A lead-acid traction battery sits in an open-topped steel box, 692 mm wide and 255 mm from front to rear outside, and this part closes the box, keeps hands off the terminals and lets charging gas out at the top. Slots in the box's front and rear walls, 195 cm² or more in each, carry the air for charging; the rear ones end 20 mm under the lid. It turns on two friction hinges of 5 N m each, whose axes lie along the box's rear edge, centred 220 mm either side of the middle; each hinge leaf lies on top and has two M6 countersunk screws, 36 mm apart and 18 mm ahead of the edge. One hand must open it, and it must stay wherever it is left while the battery is unplugged or hoisted out.

The box's walls support the lid along its edges, so a flat sheet will do: 2 mm DC01, laser cut and powder coated, with no folds. It covers the box to its outer faces and stops 1 mm short of the rear edge, clear of the hinge line.

At 692 × 254 mm it weighs 2.8 kg. Its weight turns the hinges with 2.8 × 9.81 × 0.128 = 3.5 N m, and the two give 10 N m, so it stays at any angle. Lifting it by its hand hole, 210 mm from the axes, takes about 64 N.

Two millimetres is too thin to tap for M6, so four 8.7 mm holes take clinch nuts. A rounded hole of 90 × 22 mm near the front is the handle, and it also vents the highest point of the box. The corners are rounded to 3 mm.

CAD program (FreeCAD, mm):

```python
"""Battery lid, with its underside on z = 0.

x runs from the middle of the box, and y toward the hinges, from a line 343 mm ahead of the box's front.
"""

import FreeCAD as App
import Part
from FreeCAD import Vector

SIDES = (-1, 1)
CLINCH_HOLE = 8.7
BODY_HALF = 346
BOX_FRONT = 343
BOX_BACK = 598
LID_T = 2
LID_HINGE_X = 220
HINGE_HOLE = 18


def rounded_box(x, y, width, height, radius):
    """A box as thick as the lid, from its low corner, with rounded upright edges."""
    box = Part.makeBox(width, height, LID_T, Vector(x, y, 0))
    upright = [e for e in box.Edges if e.BoundBox.ZLength > LID_T / 2]
    return box.makeFillet(radius, upright)


def holes(diameter, points):
    return [Part.makeCylinder(diameter / 2, LID_T + 2, Vector(x, y, -1)) for x, y in points]


def window(centre, width, height, radius):
    return rounded_box(centre[0] - width / 2, centre[1] - height / 2, width, height, radius)


def hinge_holes(centre, leaf, upright):
    """The two screws of a hinge's fixed (1) or moving (-1) leaf, in its panel's sketch."""
    offsets = [(leaf * HINGE_HOLE, s * HINGE_HOLE) for s in SIDES]
    return [(centre[0] + (a if upright else b), centre[1] + (b if upright else a)) for a, b in offsets]


lid = rounded_box(-BODY_HALF, BOX_FRONT, 2 * BODY_HALF, BOX_BACK - 1 - BOX_FRONT, 3)
lid = lid.cut(holes(CLINCH_HOLE, [p for s in SIDES for p in hinge_holes((s * LID_HINGE_X, BOX_BACK), -1, False)]))
lid = lid.cut(window((0, BOX_FRONT + 45), 90, 22, 10))  # hand hole, which also vents the top of the box

result = lid
Part.show(result)
```
